- Carries a display robot's head on a two-axis gimbal and turns with the neck.
- Origin: the gimbal's centre; Z is up.
- Gimbal cross: 16.6 long on X, held by a 5 mm pin along X, 26 long, which must be removable.
- Neck actuator below: its shaft has a shoulder at z −40 and a hexagon 11.9 across flats, 13.5 long. A 16 mm washer and an M6 screw draw the part down.
- Two cylinders tilt the head. Their lower balls are centred at x 25, y ±16.5, z 0. Each ball is 8 from centre to seat, with a 6.9 spigot 1.2 long and a 5 mm screw hole.
- Each cylinder pushes up to 679 N; the neck turns with up to 11 N m, both ways, without play.
- The head's fork holds the cross's Y ends, from y ±11 to ±16 and within x ±7, and tilts with the head.
- Quantity: 6 a year.

The two cylinders push at x 25 while the cross holds at the centre, so the yoke is a fork with one ear grown into a lever. I mill it from 6061-T6, from both sides and between the ears, and ream the ears in line for the pin. The hub's slit lies between the ears, so pinching shifts them: I ream with the hub pinched on a hexagon 11.9 across flats.

The slot is 17 wide, 0.2 clear of the cross on each side, and also lets the 16 mm washer in. Ears are 5 thick and 17 wide. With both cylinders pushing, each ear carries 679 N across the pin hole: 679/(5 × 12) = 11 MPa. The lever's underside slopes straight down to the base, which gives it depth where it is bent most.

The ball seats are 17 apart, with counterbores 1.5 deep for the spigots, so one M5 bolt clamps both balls. The lever closes the pin's far end, so a 3 mm hole through it lets a drift knock the pin out. That hole crosses the M5 bolt's, so the bolt comes out first.

The base is a broached hub 14 high, slit on one side and pinched by an M4 screw.

The model, in CadQuery:

```python
"""Neck yoke."""

import math
import cadquery as cq

LEAD_IN, DRILL_POINT = 0.3, 0.3
HUB_AF, HUB_T = 12, 14
HUB_GAP = 1
SLIT_W = 1.5

NECK_FACE = -41
GIMBAL = (16.6, 21.6, 11)
GIMBAL_PIN = 5
GIMBAL_GAP = 0.2
GIMBAL_EAR = 5
YOKE_IN = GIMBAL[0] / 2 + GIMBAL_GAP
YOKE_HALF = 8.5
LEVER = 25
BALL_SEAT = (7, 1.5)
YOKE_OUT, KNOCK_OUT_D = YOKE_IN + GIMBAL_EAR, 3  # a drift drives the long pin out through the lever
NECK_BASE = (17, NECK_FACE + HUB_GAP, NECK_FACE + HUB_GAP + HUB_T)
PINCH_AT = (11, NECK_BASE[1] + HUB_T / 2)  # Y and Z of the M4 pinch screw
PINCH_SEAT = 7  # from the slit to the head's seat

half, low, high = NECK_BASE

# Fork and lever
yoke = (
    cq.Workplane("XZ")
    .polyline([(-YOKE_OUT, low), (YOKE_OUT, low), (LEVER + 5, -4), (LEVER + 5, 5.5), (-YOKE_OUT, 5.5)])
    .close()
    .extrude(YOKE_HALF, both=True)
    .edges("|Y and >X")
    .fillet(3)
)

# Screw hole across the lever, with a ball seat on each side
yoke = (
    yoke.faces("<Y").workplane(origin=(LEVER, -YOKE_HALF, 0))
    .cboreHole(5.5, *BALL_SEAT)
    .faces(">Y").workplane(origin=(LEVER, YOKE_HALF, 0))
    .cboreHole(5.5, *BALL_SEAT)
)

# Room for the gimbal, and the base
yoke = yoke.cut(cq.Workplane("XY").box(2 * YOKE_IN, 4 * YOKE_HALF, -2 * high))
yoke = yoke.union(
    cq.Workplane("XY", origin=(0, 0, low)).box(2 * YOKE_OUT, 2 * half, high - low, centered=(True, True, False))
)

# Hexagon socket, with its corners on X, and the slit
hub = cq.Workplane("XY", origin=(0, 0, low))
yoke = yoke.cut(hub.polygon(6, HUB_AF / math.cos(math.pi / 6)).extrude(HUB_T))
yoke = yoke.cut(hub.box(SLIT_W, half + 1, HUB_T, centered=(True, False, False)))

# Pinch screw: counterbored on one side of the slit, tapped M4 on the other
yoke = (
    yoke.faces("<X").workplane(origin=(-YOKE_OUT, *PINCH_AT))
    .cboreHole(4.5, 7.5, YOKE_OUT - PINCH_SEAT, depth=YOKE_OUT)
)
thread, core, tapped, drilled = 4, 3.3, 9.5, 10.9
tap = (
    cq.Workplane("XY", origin=(SLIT_W / 2, *PINCH_AT))
    .polyline([
        (0, 0),
        (0, thread / 2),
        (tapped, thread / 2),
        (tapped, core / 2),
        (drilled, core / 2),
        (drilled + DRILL_POINT * core, 0),
    ])
    .close()
    .revolve(360, (0, 0), (1, 0))
)
yoke = yoke.cut(tap)

# Reamed bore for the long gimbal pin, with its lead-in
pin_r, pin_depth = (GIMBAL_PIN - 0.02) / 2, 2 * YOKE_OUT + 1.5
ream = (
    cq.Workplane("XY", origin=(-YOKE_OUT, 0, 0))
    .polyline([(0, 0), (0, pin_r + LEAD_IN), (LEAD_IN, pin_r), (pin_depth, pin_r), (pin_depth, 0)])
    .close()
    .revolve(360, (0, 0), (1, 0))
)
yoke = yoke.cut(ream)

# Knock-out hole
yoke = (
    yoke.faces(">X").workplane(origin=(LEVER + 5, 0, 0))
    .hole(KNOCK_OUT_D, depth=LEVER + 5 - YOKE_OUT)
)

result = yoke
```
